Design a cable outlet for the top of a motor. It covers the spot where the leads go in, and it must grip the cable so that a tug never reaches the solder joints. Each motor has two, so 40,000 a year.

Heights are from the casing's flat seat, lengths from the midpoint of two M2.5 x 8 screws that stand 10.5 mm either side and need at least 3.5 mm of thread in the casing. A silicone pad, 1.6 mm thick, lies on the seat, with 6 mm wide openings round the screws; it should be squeezed by about a fifth. The cable is 5.5 mm across, with its axis at 4.55 mm, and leaves forward. It lies in a rubber cradle 8 mm wide, from 1 to 10.5 mm ahead. Behind it, loose leads bend down into a window centred 6 mm back, 12 mm wide and 8 mm long; under one of the two outlets it runs on to 7 mm ahead, below the cradle. Keep within 15 mm height, 30 mm width and 36 mm length. Indoor machines, IP40.

The screws that close this part also press on the cable. Two ribs, 3.6 and 7.6 mm ahead of the screws, have arches that sit 0.5 mm lower than the cable's top, so tightening presses the sheath into its cradle. That alone won't stop a tug. Sheath and cradle put about 2.6 mm of silicone under a rib, at some 3 MPa, so it presses with 0.5 / 2.6 x 3 x 1.2 x 5.5 = 4 N, and where the window runs on below the cradle, the rear rib has no metal under it. A hand pulls with 50 N or more.

So a 2.5 mm cable tie of heat-stabilised nylon goes tight round the sheath just behind the rear rib, with its head on top, and a tug draws it against the rib. Pulled to 40 N, half its strength, it presses on the sheath with 2 x 3.14 x 40 = 250 N all round, and at a friction of 0.3 holds 75 N. It may slacken by a third and still hold 50 N; a tug test on samples aged at 100 C must show that it slackens no further. The casing can reach about 100 C, and plain nylon ties are good for 85 C.

The tie's head, 4.6 mm square and 3.4 mm high, fits between the screw bosses and leaves 1.1 mm under the roof. Two other pieces must make way for the tie. The cable's designer is asked to run the sheath on to 1.5 mm behind the screws, and the pad's designer to cut pad and cradle away 8.5 mm wide, from 1 mm behind the screws to 2.5 mm ahead.

It is moulded in flame-rated, glass-filled nylon with 1.5 mm walls. The rim is 28 x 24.5 mm, and the roof slopes to 13.3 mm above the seat. It parts on the rim, and the core forms the room, ribs and mouth with draft toward the rim.

Two feet, 5.4 mm across and 1.3 mm high, pass through the pad's openings and stand on the metal. They limit the squeeze to 0.3 of 1.6 mm. The screw heads sit in side pockets 4.3 mm above the seat, which leaves 3.7 mm of thread in the casing. The mouth, 9.3 mm wide at its top and 6.5 mm high, lets the cable out forward.

The model, in build123d:

```python
"""Top housing. A cable outlet: behind its mouth, two arched ribs press on the cable's sheath when the screws are tightened.

y is up from the rim, which stands 1.3 mm above the casing's seat; z points forward from the screws.
"""

import math
from build123d import *

HOOD_W, HOOD_TOP_W, HOOD_L, HOOD_H, HOOD_KNEE = 28, 13, 24.5, 12, 2
HOOD_LEAN, HOOD_BACK_KNEE, HOOD_BACK = 1.2, (1.2, 5.8), 8.5
HOOD_SCREW_X, HOOD_SEAT, HOOD_POCKET_R, HOOD_HOLE = 10.5, 3, 2.9, 2.8
MOUTH_W, MOUTH_H, MOUTH_R = 9.3, 6.5, 0.5
SEAL_T = 1.6
SEAL_SQUEEZE = 0.3
FOOT_D = 5.4
FOOT_H = SEAL_T - SEAL_SQUEEZE
HOOD_WALL, MOULD_DRAFT = 1.5, 1
CABLE_D = 5.5
CABLE_Y = 3.25
CLAMP_RIBS, CLAMP_RIB_T, CLAMP_BITE = (3.6, 7.6), 1.2, 0.5  # two ribs press the cable's sheath into the seal's cradle; the rear one stops the cable tie behind it, which takes a tug
CRADLE_W = 8
CRADLE_PLAY = 0.3
TOP = (Align.CENTER, Align.CENTER, Align.MAX)


def tan(degrees):
    return math.tan(math.radians(degrees))


def rounded_outline(corners):
    """A polygon of (x, y, radius) corners."""
    with BuildSketch(mode=Mode.PRIVATE) as outline:
        Polygon(*[c[:2] for c in corners], align=None)
        for radius in {c[2] for c in corners} - {0}:
            fillet([v for v in outline.vertices() if any(c[2] == radius and math.dist(c[:2], (v.X, v.Y)) < 1e-6 for c in corners)], radius)
    return outline.sketch


def drafted(sketch, start, end, angle, tip=0):
    """A sketch drawn from height start to height end, narrowing by the draft angle; tip rounds the far edge."""
    way = (0, 0, math.copysign(1, end - start))
    with BuildPart(mode=Mode.PRIVATE) as body:
        extrude(Pos(0, 0, start) * sketch.faces()[0], amount=abs(end - start), dir=way)
        draft(body.faces().sort_by(Axis.Z)[1:-1], Plane((0, 0, start), z_dir=way), angle)
        if tip:
            fillet(body.faces().sort_by(Axis((0, 0, 0), way))[-1].edges(), tip)
    return body.part


def bar(x0, x1, width, radius=0):
    return rounded_outline([(x0, -width / 2, radius), (x1, -width / 2, radius), (x1, width / 2, radius), (x0, width / 2, radius)])


UPRIGHT = Plane((0, 0, 0), x_dir=(1, 0, 0), z_dir=(0, 1, 0)).location


def hood_body(inset=0):
    """The roof-shaped outside, or with an inset the room within it."""
    lean, half = HOOD_KNEE * tan(MOULD_DRAFT), HOOD_L / 2
    across = [(HOOD_W / 2, 0), (HOOD_W / 2 - lean, HOOD_KNEE), (HOOD_TOP_W / 2, HOOD_H)]
    along = [(half, 0), (half - HOOD_LEAN, HOOD_H), (HOOD_BACK - half, HOOD_H), (HOOD_BACK_KNEE[0] - half, HOOD_BACK_KNEE[1]), (lean - half, HOOD_KNEE), (-half, 0)]
    with BuildPart(mode=Mode.PRIVATE) as body:
        with BuildSketch():
            Polygon(*across, *[(-x, y) for x, y in reversed(across)], align=None)
        extrude(amount=HOOD_L, both=True)
        with BuildSketch(Plane.ZY):
            Polygon(*along, align=None)
        extrude(amount=HOOD_W, both=True, mode=Mode.INTERSECT)
        if inset:
            shell = offset(body.part, -inset, openings=body.faces().sort_by(Axis.Y)[0], kind=Kind.INTERSECTION, mode=Mode.PRIVATE)
            add(shell, mode=Mode.SUBTRACT)
    return body.part


def hood_pockets():
    """The two screw pockets, open to the sides."""
    r = HOOD_POCKET_R + (HOOD_H - HOOD_SEAT) * tan(MOULD_DRAFT)
    pocket = drafted(bar(HOOD_SCREW_X - r, HOOD_W, 2 * r, r - 0.1), HOOD_H, HOOD_SEAT, MOULD_DRAFT)
    return [UPRIGHT * Rot(0, 0, a) * pocket for a in (0, 180)]


def mouth():
    """Section of a top housing's mouth, drafted toward the rim."""
    foot = MOUTH_W / 2 + MOUTH_H * tan(MOULD_DRAFT)
    return rounded_outline([(-foot, 0, 0), (foot, 0, 0), (MOUTH_W / 2, MOUTH_H, MOUTH_R), (-MOUTH_W / 2, MOUTH_H, MOUTH_R)])


r, arch, half = HOOD_POCKET_R + HOOD_WALL + 0.2, CABLE_Y - CLAMP_BITE, (CRADLE_W + CRADLE_PLAY) / 2
lean = arch * tan(MOULD_DRAFT)
with BuildPart() as ribs:
    with PolarLocations(0, 2):
        add(drafted(bar(HOOD_SCREW_X - r, HOOD_W, 2 * r, r - 0.1), HOOD_H, 0, MOULD_DRAFT))  # screw boss
    with Locations(*[(0, -z) for z in CLAMP_RIBS]):
        add(drafted(bar(-HOOD_W / 2, HOOD_W / 2, CLAMP_RIB_T), HOOD_H, 0, MOULD_DRAFT / 2))
with BuildPart() as room:
    add(hood_body(HOOD_WALL))
    add(UPRIGHT * ribs.part, mode=Mode.SUBTRACT)
with BuildPart() as hood:
    add(hood_body())
    add(room.part, mode=Mode.SUBTRACT)
    add(hood_pockets(), mode=Mode.SUBTRACT)
    with BuildSketch():  # the arches, over the seal's cradle
        Polygon((-half - lean, 0), (half + lean, 0), (half, arch), (-half, arch), align=None)
        with Locations((0, arch)):
            Circle(CABLE_D / 2)
    extrude(amount=HOOD_L / 2, mode=Mode.SUBTRACT)
    with BuildSketch(Plane.XY.offset(HOOD_L / 2)):
        add(mouth())
    extrude(amount=-HOOD_WALL - HOOD_LEAN, mode=Mode.SUBTRACT)
    with Locations(UPRIGHT), GridLocations(2 * HOOD_SCREW_X, 0, 2, 1):
        Cylinder(FOOT_D / 2, FOOT_H, align=TOP)
        Cylinder(HOOD_HOLE / 2, 2 * HOOD_SEAT, mode=Mode.SUBTRACT)

result = hood.part
```
